We need a piston for a small double-acting air cylinder, 3,000 a year. It drives a steel shank 3.7 mm forward and back, up to 120 times a minute. Z = 0 is the rear cap's inner face, and sizes hold before coating.

The anodised bore is 25 mm from Z 2.6 to 10.5, then 24.8 mm to its floor at Z 15.6. A 13.4 mm boss stands out from that floor back to Z 10.8 and is the forward stop. The shank, 7.95 mm across, passes through the boss and ends at Z 5.7 when back. A shoulder on the shank sets the rear stop, and the piston must not touch the cap.

An M4 bolt clamps the piston to the shank with about 1,750 N. Its head is 6.9 mm across and 3.7 mm high, bears on a face 6.3 mm across and has an O-ring round it. The piston also carries a two-lobed seal, 25 × 19 × 1.9 mm, and a magnet ring, 24.4 × 16.6 × 2.9 mm. Air reaches 0.6 MPa, or 295 N.

Light weight and a hard running surface point to 6061-T6, its lands and shank seat turned in one chucking so that they share an axis, then hard anodised.

The piston is 10.2 mm long and sits 0.6 mm clear of the cap. Its front is hollowed to 14.2 mm so that it passes over the boss. The hollow's floor is 6.5 mm from the rear face, which puts it exactly 3.7 mm from the boss when back.

Guide lands of 24.93 mm flank the 19 mm seal groove; when back, only the front one guides. Anodising takes 0.05 mm of their 0.07 mm play in the bore and leaves 0.02 mm. The magnet groove is 16.6 mm across and leaves a 1.2 mm wall over the hollow.

The shank enters an 8.05 mm seat, loose enough for the bore to centre the piston before the bolt is tight. The bolt's head sinks flush into a 7 mm pocket. It clamps a 1.4 mm web with 1,750 / 16.7 = 105 MPa under the head, which the alloy carries.

The part in OpenSCAD (millimetres):

```openscad
// Piston. Z runs forward from its rear face, which is 0.6 mm in front of the rear cap's inner face when back.
//
// BOSS_Z, PARTITION_Z, SHANK_END_Z and PISTON_Z count from 6.2 mm behind the cap's inner face.

$fn = 96;

EDGE = 0.3;  // lead-in chamfers
BREAK = 0.2;  // edges of the seal groove
LEAD_ANGLE = 30;  // of ramps, to the way that a piece enters
LEAD_SLOPE = tan(LEAD_ANGLE);
PLAY = 0.05;  // of the shank's seat, over the nominal 8 mm
PISTON_PLAY = 0.07;
PISTON_STROKE = 3.7;  // from the rear stop to the boss
BORE_D = 25;
ROD_D = 8;
RING_LEAD = 0.6;  // length of the ramp at each edge that an O-ring passes
RING_LEAD_R = RING_LEAD * LEAD_SLOPE;
BOSS_Z = 17;
PARTITION_Z = 23.4;
SHANK_L = 11.5;
SHANK_END_Z = PARTITION_Z - SHANK_L;
PISTON_Z = 6.8;
PISTON_L = 10.2;
LAND_D = 24.4;
GUIDE_D = BORE_D - PISTON_PLAY;  // a guide land on each side of the seal
SEAL_GROOVE_D = 19;
SEAL_GROOVE_AT = 1.8;
SEAL_GROOVE_W = 2.4;
MAGNET_GROOVE_D = 16.6;
MAGNET_GROOVE_AT = 6.2;
MAGNET_GROOVE_W = 3;
HOLLOW_D = 14.2;
HEAD_SEAT_DEPTH = 3.7;
BOLT_HOLE_D = 4.3;
HOLLOW_AT = BOSS_Z - PISTON_STROKE - PISTON_Z;
SHANK_SEAT_D = ROD_D + PLAY;  // loose enough for the bore to centre the piston before it is clamped
SHANK_SEAT_AT = SHANK_END_Z - PISTON_Z;
BOLT_HEAD_D = 7;

land = LAND_D / 2;
guide = GUIDE_D / 2;
head = BOLT_HEAD_D / 2;
seat = SHANK_SEAT_D / 2;
seal_end = SEAL_GROOVE_AT + SEAL_GROOVE_W;
magnet_end = MAGNET_GROOVE_AT + MAGNET_GROOVE_W;

module piston() {
    rotate_extrude()
        polygon([
            [head + RING_LEAD_R, 0],
            [guide - EDGE, 0],
            [guide, EDGE],
            [guide, SEAL_GROOVE_AT - BREAK],
            [guide - BREAK, SEAL_GROOVE_AT],
            [SEAL_GROOVE_D / 2, SEAL_GROOVE_AT],
            [SEAL_GROOVE_D / 2, seal_end],
            [guide - BREAK, seal_end],
            [guide, seal_end + BREAK],
            [guide, MAGNET_GROOVE_AT - EDGE],
            [land, MAGNET_GROOVE_AT],
            [MAGNET_GROOVE_D / 2, MAGNET_GROOVE_AT],
            [MAGNET_GROOVE_D / 2, magnet_end],
            [land, magnet_end],
            [land, PISTON_L - EDGE],
            [land - EDGE, PISTON_L],
            [HOLLOW_D / 2 + EDGE, PISTON_L],
            [HOLLOW_D / 2, PISTON_L - EDGE],
            [HOLLOW_D / 2, HOLLOW_AT],
            [seat + EDGE, HOLLOW_AT],
            [seat, HOLLOW_AT - EDGE],
            [seat, SHANK_SEAT_AT],
            [BOLT_HOLE_D / 2, SHANK_SEAT_AT],
            [BOLT_HOLE_D / 2, HEAD_SEAT_DEPTH],
            [head, HEAD_SEAT_DEPTH],
            [head, RING_LEAD]
        ]);
}

piston();
```
